A slide switch sits inside the floor of a toy car, and a child works it from below with a fingertip. We need the piece between finger and switch, easy to see against black.

Heights are from the ground. The car's floor plate lies at 7.8 to 9.0 mm and has a slot 8.2 mm long and 5.0 mm wide. The switch's underside is at 11.0 mm. Its lever, 2.04 mm across the slot and 2.0 mm along it, hangs down to 7.4 mm and moves 1.5 mm either way from the slot's middle. Nothing may reach below 4.5 mm.

The piece is put in from inside before the switch, and must not come out when pulled from below. Yearly need: 200,000.

A plate inside and a button through the slot do the job in one red ABS moulding.

The plate is 6.4 x 8.4 mm and 1.1 mm thick. It overlaps the slot by 0.7 mm on each long side, so the knob cannot be pulled out. It lies between 9.1 and 10.2 mm, free of both floor and switch.

The button is about 4.5 x 4.6 mm. With 3 mm of travel it needs 7.6 mm of the 8.2 mm slot, so the switch's own stops end the movement. It reaches down to 5.6 mm, which gives a fingertip 2.2 mm to push on and stays above the limit.

A square socket, 2.0 mm wide, grips the 2.04 mm lever. It goes down to 7.2 mm, so the lever's tip does not touch its end.

The model, in CadQuery:

```python
"""Switch knob."""

import math
import cadquery as cq

WALL = 1.5
RIB_DRAFT = 0.6

SHELF_Z = 7.5


def outline(z, inset=0.0):
    """Sketch of the stem's rounded outline, drawn in by inset, at height z."""
    return (
        cq.Sketch()
        .rect(4.5 - 2 * inset, 4.6 - 2 * inset)
        .vertices()
        .fillet(max(0.5 - inset, 0.2))
        .reset()
        .moved(cq.Location(cq.Vector(0, 0, z)))
    )


top = SHELF_Z + WALL + 0.5
bottom = 5.6
edge = 0.3
lean = (top - bottom) * math.tan(math.radians(RIB_DRAFT))

stem = (
    cq.Workplane("XY")
    .placeSketch(outline(top), outline(bottom + edge, lean), outline(bottom, lean + edge))
    .loft(ruled=True)
)

result = (
    cq.Workplane("XY", origin=(0, 0, SHELF_Z + WALL + 0.1))
    .box(6.4, 8.4, 1.1, centered=(True, True, False))
    .edges("|Z")
    .fillet(0.6)
    .union(stem)
    .faces(">Z")
    .workplane(origin=(0, 0, 0))
    .rect(2, 2)
    .cutBlind(7.2 - (SHELF_Z + WALL + 1.2))  # grips the switch's lever
)
```
